On a wrapping machine the jaws must keep pace with the film while they seal, and for each bag length their speed is set by shifting one shaft sideways. This part carries that shaft's bearing housing and is clamped wherever the operator sets it.

Datum: the shaft's axis and the housing's mounting face.

- Housing: 84 mm flange, three M6 screws on a 68 mm circle, one of them straight up. The shaft's end and its circlip, 27 mm across, stand 3.5 mm proud of the face.
- Support: four fixed pillars with M8 threads in their ends, 140 mm apart across and 190 mm in height, centred on the axis in height. Across, the left pair lies from 49 to 84 mm left of the axis as the setting changes.
- A peg, M5, 64 mm above the axis, serves as handle and pointer outside the rear cover.
- The cover is 14 mm behind the mounting face. One of its M5 × 8 screws lies 106 mm below the axis and, as the setting changes, from 91 to 126 mm right of it. Its end is 7.5 mm behind the mounting face.
- Loads: 950 N at 62 mm and 470 N at 31 mm in front of the face.

Yearly need: 300.

The depth settles the thickness. Set for the shortest bags, the plate's lower right corner lies in front of the cover's screw, whose end leaves 7.5 mm. Plate of 8 mm would run 0.5 mm into it; 6 mm clears it by 1.5 mm. With an M8 bolt head of 5.3 mm on top, 2.7 mm of the 14 mm to the cover is left. If both loads act the same way they bend the plate with about 73 N m. Across the line of the bore and the tapped holes some 175 mm of width is left, so the stress is near 70 MPa, under a third of the yield strength of S235. The housing's M6 screws get 6 mm of thread, as long as their diameter.

The pillars stay still and the plate moves, so it has four level slots, 9 mm wide with 35 mm of travel. Four bolts clamp it by friction at any setting. The plate is 198 × 216 mm, which leaves at least 5.5 mm of metal outside the slots.

A 30 mm hole clears the shaft's end and circlip. Everything is laser-cut from flat plate, then the three M6 holes and the peg's M5 are tapped. Zinc plating keeps the sliding faces from rusting.

The part in FreeCAD (millimetres):

```python
"""Eccentric bridge. Its slots set the offset, and so the jaws' speed while they seal.

The origin is the machine's, not the brief's datum: the shaft's axis lies at x = 576, z = 780,
and the housing's mounting face at y = 321. x runs to the right, y to the rear and z up.
"""

import math

import FreeCAD as App
import Part
from FreeCAD import Vector

JAW_Z = 780
CRANK = (560, JAW_Z)
ECCENTRICITY = 16
OFFSET_RANGE = (-9, 26)  # bags 190 to 65 long
SLOTTED = (CRANK[0] + ECCENTRICITY, JAW_Z)
CLEAR = {3: 3.4, 4: 4.5, 5: 5.5, 6: 6.6, 8: 9, 10: 11}  # ISO 273 medium
REAR = Vector(0, 1, 0)


def polar(radius, angle, centre=(0, 0)):
    return centre[0] + radius * math.cos(math.radians(angle)), centre[1] + radius * math.sin(math.radians(angle))


def ring(circle, count, start=0, centre=(0, 0)):
    return [polar(circle / 2, start + 360 * k / count, centre) for k in range(count)]


def grid(us, vs):
    return [(u, v) for u in us for v in vs]


def drill(start, end, diameter, places):
    return [Part.makeCylinder(diameter / 2, end - start, Vector(x, start, z), REAR) for x, z in places]


def slot(start, end, width, first, last, z):
    """A slot with round ends, from centre to centre."""
    first, last = sorted((first, last))
    r = width / 2
    a, b = Vector(first, start, z - r), Vector(last, start, z - r)
    c, d = Vector(last, start, z + r), Vector(first, start, z + r)
    wire = Part.Wire([
        Part.LineSegment(a, b).toShape(),
        Part.Arc(b, Vector(last + r, start, z), c).toShape(),
        Part.LineSegment(c, d).toShape(),
        Part.Arc(d, Vector(first - r, start, z), a).toShape(),
    ])
    return Part.Face(wire).extrude(REAR * (end - start))


HOUSING_CIRCLE = 68


def housing_holes(centre):
    return ring(HOUSING_CIRCLE, 3, 90, centre)


BRIDGE_PILLARS = [(CRANK[0] + x, JAW_Z + z) for x, z in grid((-58, 82), (-95, 95))]
BRIDGE_PEG = (SLOTTED[0], JAW_Z + 64)  # the bridge's handle and pointer, outside the cover
BRIDGE_Y = 321
PLATE = 6  # thickness; a screw of the cover ends 7.5 behind the mounting face

bridge = Part.makeBox(81 + 117, PLATE, 2 * 108, Vector(CRANK[0] - 81, BRIDGE_Y, JAW_Z - 108))
bridge = bridge.makeFillet(12, [e for e in bridge.Edges if e.BoundBox.YLength > 1])

cuts = []
for x, z in BRIDGE_PILLARS:
    first, last = [x + ECCENTRICITY - offset for offset in OFFSET_RANGE]
    cuts.append(slot(BRIDGE_Y, BRIDGE_Y + PLATE, CLEAR[8], first, last, z))
cuts += drill(BRIDGE_Y, BRIDGE_Y + PLATE, 30, [SLOTTED])
cuts += drill(BRIDGE_Y, BRIDGE_Y + PLATE, 6, housing_holes(SLOTTED))
cuts += drill(BRIDGE_Y, BRIDGE_Y + PLATE, 5, [BRIDGE_PEG])

result = bridge.cut(cuts)
Part.show(result)
```
